Three AA cells lie in the back of a toy robot for young children, who must not be able to reach them without a tool. Design the cover. With x across from the middle, z up from the floor and y backward, the opening is 48.7 mm wide, has its top edge at z 140.1 and is open at the bottom. The cover rests on a ledge at y 34.3 and ends flush with the housing at y 36. The housing's lower edge is at z 73.5, with 45° corners that start at x ±18. Above the opening, two pockets at x ±9 are 4.9 mm wide and reach 1.8 mm under the wall; they start at y 34.45 and are open inward. An M2.5 thread sits at x 0, z 78.5, in a recess of the ledge 6 mm wide and 0.5 mm deep, and its countersunk screw, with a 4.7 mm head, must stay on the cover. The cells reach y 33.9. A child may press with 50 N. Yearly need: 100,000.

A snap latch would open without a tool, so the door hooks in at the top and one screw holds the bottom. I mould it in ABS as a flat plate 1.7 mm thick, which fills the space from ledge to outer face exactly.

It is 48.4 mm wide, 0.15 mm clear on each side, and its lower edge follows the housing's cut corners. Two tabs, 4.5 mm wide and 1.2 mm thick, lie under the plate and reach 1.8 mm past its upper edge into the pockets. Their rounded corners guide them sideways into the pockets, and the 0.2 mm gap above the plate and the open room behind the tabs let the door be tipped in.

The screw hole is 2.8 mm with a 90° countersink for the 4.7 mm head. The sink is 0.95 mm deep and leaves 0.75 mm of straight hole, against which a washer pushed on the thread from behind can hold the screw.

Under a 50 N push the plate bends 0.4 mm and then rests on the cells, so it needs no ribs. Three grooves, 0.4 mm deep, give a thumb some grip.

The part in CadQuery (millimetres):

```python
"""Battery door."""

import cadquery as cq

WALL = 1.7
RIB = 1.2
ENGRAVE = 0.4
PACK_W, PACK_Y, PACK_BOTTOM, PACK_CHAMFER = 52, 36, 73.5, 8
BAY_Z = 112
BAY_L = 56
DOOR_W, DOOR_TAB_X, DOOR_TAB_W, DOOR_TAB_L, DOOR_SCREW_Z = 48.4, 9, 4.5, 1.8, 78.5
DOOR_Y = PACK_Y - WALL
DOOR_SCREW_D = 2.5
DOOR_SCREW_HEAD = 4.7

BAY_ENDS = (BAY_Z - BAY_L / 2, BAY_Z + BAY_L / 2)


def make_battery_door():
    top = BAY_ENDS[1] - 0.1
    side = DOOR_W / 2
    foot = PACK_W / 2 - PACK_CHAMFER
    shoulder = PACK_BOTTOM + side - foot

    door = (
        cq.Workplane("XZ", origin=(0, PACK_Y, 0))
        .polyline([(-foot, PACK_BOTTOM), (foot, PACK_BOTTOM), (side, shoulder), (side, top), (-side, top), (-side, shoulder)])
        .close()
        .extrude(WALL)
        .edges("|Y")
        .edges("<Z")
        .fillet(3)
    )
    tabs = (
        cq.Workplane("XZ", origin=(0, DOOR_Y, 0))
        .pushPoints([(x, top + (DOOR_TAB_L - 1.8) / 2) for x in (DOOR_TAB_X, -DOOR_TAB_X)])
        .rect(DOOR_TAB_W, DOOR_TAB_L + 1.8)
        .extrude(RIB)
        .edges("|Y")
        .fillet(0.5)
    )
    door = (
        door.union(tabs)
        .faces(">Y")
        .workplane(origin=(0, PACK_Y, DOOR_SCREW_Z))
        .cskHole(DOOR_SCREW_D + 0.3, DOOR_SCREW_HEAD, 90)
    )
    # thumb grip
    grip = (
        cq.Workplane("XZ", origin=(0, PACK_Y, 0))
        .pushPoints([(0, BAY_ENDS[0] + 2.5 * k) for k in range(1, 4)])
        .slot2D(12 + 1.2, 1.2)
        .extrude(ENGRAVE)
    )
    return door.cut(grip)


result = make_battery_door()
```
